A soft arm worn at the waist starts in two inflated cloth cushions that lie across the belly. This part keeps both cushions flat and in line, and links them to the hinge on which the arm tilts up and down. Datum: the middle of the part, x along the belly, y up.

- Cushions: from 56 to 132 mm on each side of the middle, y from -38 to 38. Their air rooms are 65 mm high.
- Air: up to 100 kPa, and 150 kPa in a proof test.
- A cloth sleeve behind each cushion takes the part, which slides in endways.
- Two hinge plates of 8 mm sheet, centred at x = ±52.5, each with a tab 10 mm high centred at y = 15. The sheet's thickness scatters.
- The payload pushes it against the hinge with up to 160 N.
- It is worn, so grams count.
- Ten a year.

The bar has to back both cushions over their full length and height, so it is 264 × 76 mm. I rout it from 5 mm ABS sheet, which takes cement at the hinge tabs. A laser would melt the edges, and ABS gives off hydrogen cyanide when it burns.

The air sets the thickness. It bends the bar across its 76 mm, and at worst the sleeve brings the cushion's pull to the bar's edges: 0.15 × 32.5 × (38 - 16.25) = 106 N·mm per mm in the proof test. Over a section modulus of 5² / 6 = 4.2 mm² that is 25 MPa, against about 40 that ABS bears.

The bending is greatest at mid-height, so the bar is solid there. Under the cushions it is lightened only near its edges, by eight 14 mm holes at y = ±26. Between these the stress is highest: at y = 24 the bending is still 0.15 × 32.5 × 14 - 0.15 × 8.5² / 2 = 63 N·mm per mm, and only 10.6 mm of every 24 is left to bear it. That is 63 × 24 / 10.6 / 4.2 = 34 MPa in the proof test, still under 40. A notch 118 mm wide and 50 mm deep in the lower edge, which reaches only 3 mm under each cushion, saves about 27 g. It leaves the bar 26 mm high between the hinge plates, where the payload's push bends it. Taken at the cushions' middles, that is 80 N × (94 - 52.5) mm = 3,320 N·mm over 26 × 5² / 6 = 108 mm³, or 31 MPa, which ABS also bears.

The tab slots are 8.5 × 10.2 mm: 0.5 mm of play for the sheet's scatter, and 0.2 along the cut. The router leaves their corners round, so I file them square for the tabs. The outer corners have 6 mm radii.

The model, in build123d:

```python
"""Root bar. Keeps the root cushions flat and in line. Their air bends it across its width, so under them it is lightened only near its edges"""

import math
from collections import namedtuple
from build123d import *

Fold = namedtuple("Fold", "length turn half bulge edge cuff smooth ease pleats laps", defaults=((),))
TRUNK_MOUTH, TRUNK_EDGE = (30, 48), 38  # the bulge is half the trunk's width
twin_pleats = lambda *rows: sorted({*rows, *((1 - share, *sizes) for share, *sizes in rows)})
ROOT_RADIUS = 56
ROOT_FOLD = Fold(ROOT_RADIUS * math.pi / 2, 90, *TRUNK_MOUTH, TRUNK_EDGE, 6, 90, 0, twin_pleats((0.2, 31, 48, 1), (0.5, 29, 47.5, 1)), laps=(0.5,))
Cushion = namedtuple("Cushion", "length rise before after rows ears corners inlet eyes new_wall laps", defaults=((), (), None, (), False, ()))
ROOT = Cushion(76, 0, None, ROOT_FOLD, [(6, 0, 32, 2, 1.7), (12, 0, 32, 22, 1.4), (23, 0, 32, 43, 1.05), (34, 0, 31, 48, 1), (48, 0, 31, 48.5, 1), (62, 0, 32, 48.5, 1)], inlet=(36, 0), laps=(23,))
STIFFENER_THICK = 8
ROOT_BAR, ROOT_BAR_THICK, ROOT_BAR_NOTCH = (2 * (ROOT_RADIUS + ROOT.length), 2 * TRUNK_EDGE), 5, (118, 50, 42)
ROOT_BAR_HOLE, ROOT_BAR_HOLES = 14, [(side * x, y) for side in (-1, 1) for x in (96, 120) for y in (-26, 26)]
HINGE_Z, HINGE_X, HINGE_PLAY = 36, 44, 0.5  # the pins' height above the middle of the bar; the middle of a fixed knuckle; its gap to the moving one outside it
KNUCKLE_TAB, KNUCKLE_TAB_DROP, TAB_PLAY = 10, 21, (0.5, 0.2)  # play across the sheet, whose thickness scatters, and along the cut


def plate(outline, thickness):
    """A flat piece, cut from sheet."""
    with BuildPart() as piece:
        extrude(outline, amount=thickness, dir=(0, 0, 1))
    return piece.part


MOVING_X = HINGE_X + STIFFENER_THICK + HINGE_PLAY


def tab_slots(x):
    """For the tabs of two knuckles."""
    return [Pos(side * x, HINGE_Z - KNUCKLE_TAB_DROP) * Face(Wire.make_rect(STIFFENER_THICK + TAB_PLAY[0], KNUCKLE_TAB + TAB_PLAY[1])) for side in (-1, 1)]


def holes(places, diameter):
    """Round faces, to be cut from the sketch being built."""
    return [Pos(*at) * Face(Wire.make_circle(diameter / 2)) for at in places]


with BuildSketch() as outline:
    Rectangle(*ROOT_BAR)
    with Locations((0, -TRUNK_EDGE)):
        RectangleRounded(ROOT_BAR_NOTCH[0], 2 * ROOT_BAR_NOTCH[1], ROOT_BAR_NOTCH[2], mode=Mode.SUBTRACT)
    fillet([*outline.vertices().group_by(Axis.Y)[0], *outline.vertices().group_by(Axis.Y)[-1]], 6)
    add([*holes(ROOT_BAR_HOLES, ROOT_BAR_HOLE), *tab_slots(MOVING_X)], mode=Mode.SUBTRACT)

result = plate(outline.sketch, ROOT_BAR_THICK)
```
